When a filter cartridge is lifted out of a pool cleaner, this valve must fall shut over its inlet and keep up to 0.5 kg of wet debris inside, spread over 265 × 46 mm. Taking the middle of the cartridge's 144 × 32 mm deck as datum, the inlet slot is 130 mm long and runs from y −4 to +12; a 9 mm wide clamp bar with three 2.9 mm screws, 50 mm apart, lies along y −10.5. In use, half of the pump's flow, at least 7.5 m³/h of chlorinated water, has to push it open by about 60° with little loss. Two cartridges per robot make 40,000 valves a year.

A flat sheet that bends along its clamped edge is hinge, valve and seal in one, so there is no pin for sand to jam. EPDM stands chlorinated water.

The flap is 140 × 30 mm, which covers the slot by 5 mm at each end and 3 mm at the free edge, and stays inside the deck. It bends just in front of the clamp bar, 2 mm behind the slot.

Thickness is a balance. At 1 mm the flow lifts it easily. Half a kilogram spread over the cartridge's floor presses with about 0.4 kPa, and the sheet then sags some 0.8 mm over the 16 mm slot, too little to slip through.

Three 3.2 mm holes clear the screws. With a plain outline and one thickness, it is cut from sheet on a steel-rule die and needs no mould.

The model, in CadQuery:

```python
"""Check flap. ."""

import cadquery as cq

DECK_L = 144
DECK_W = 32
FLAP_T = 1
FLAP_SCREWS = (-50, 0, 50)
FLAP_SCREW_Y = -10.5

flap = (
    cq.Workplane("XY")
    .box(DECK_L - 4, DECK_W - 2, FLAP_T, centered=(True, True, False))
    .edges("|Z")
    .fillet(3)
)
flap = flap.cut(
    cq.Workplane("XY")
    .pushPoints([(x, FLAP_SCREW_Y) for x in FLAP_SCREWS])
    .circle(3.2 / 2)
    .extrude(FLAP_T)
)

result = flap
```
